The steel tube of a mains towel rail must be earthed, and the tube is painted. Please design the metal link between tube and earth wire, 50,000 a year.

Datum: the tube's open mouth. The tube is 24 mm across with a 1 mm wall. The link sits on its outside, within the last 14 mm before the mouth. There it passes a housing rib through a gap 10 mm wide and 2 mm high above the tube. The earth wire ends in an M3 ring lug, 6 mm across, on a clinched M3 stud 14 mm beyond the mouth. Stud, lug and nut point in toward the tube's axis. Two housing pillars, 9.5 mm across at the link's height, stand 8 mm beyond the mouth, with their centres 10 mm to either side of the tube's axis.

A rubber ring is later stretched over the link onto the tube. The housing carries all outside loads; the link sees only the tightening of the nut. The contact must stay good for years in a damp room.

A contact that stays bare in a damp room shouldn't rust, so the tab is stainless steel 304. It is stamped flat from 1.5 mm sheet and masked when the rail is painted.

It is 31 mm long. The first 12 mm lie on the tube and are welded along both edges. This end is only 6 mm wide, because a flat strip on a round tube stands off at its edges: 0.4 mm at this width, but 1.1 mm at 10 mm. The weld can bridge the smaller gap. The narrow end also passes the 10 mm gap in the rib.

Past the mouth the tab widens to a 10 mm eye round a 3 mm hole for the stud, so the 6 mm lug bears on metal all round. With the stud 14 mm out, lug and nut clear the tube's end. The eye clears the housing's pillars by only 0.4 mm on either side, so the welding jig must centre the tab.

The corners are rounded to 1.5 mm and the blank is tumbled, so that it doesn't cut the rubber ring.

The model, in OpenSCAD:

```openscad
// Earth tab. The tube's mouth is at x = 32, and x grows away from the tube; z = 0 is the face that lies on the tube, and the stud points to -z.

$fn = 96;
eps = 0.01;

strap_x = 20;
strap_l = 31;
strap_w = 6;
strap_t = 1.5;
strap_corner = 1.5;
eye_l = 10;
eye_w = 10;
stud_d = 3;
strap_edge = [
    [strap_x, strap_w / 2],
    [strap_x + strap_l - eye_l - 3, strap_w / 2],
    [strap_x + strap_l - eye_l, eye_w / 2],
    [strap_x + strap_l, eye_w / 2]
];
strap_outline = concat(
    [for (p = strap_edge) [p[0], -p[1]]],
    [for (i = [len(strap_edge) - 1 : -1 : 0]) strap_edge[i]]
);
earth_x = strap_x + strap_l - eye_l / 2;

// Rounds the outer and inner corners of a profile
module rounded(r) {
    offset(r = r) offset(r = -2 * r) offset(delta = r) children();
}

// Its narrow end is welded to the tube along both edges, and its eye takes the earth stud; it carries nothing else
module tab() {
    difference() {
        linear_extrude(strap_t)
            rounded(strap_corner)
                polygon(strap_outline);
        translate([earth_x, 0, -eps])
            cylinder(d = stud_d, h = strap_t + 2 * eps);
    }
}

tab();
```
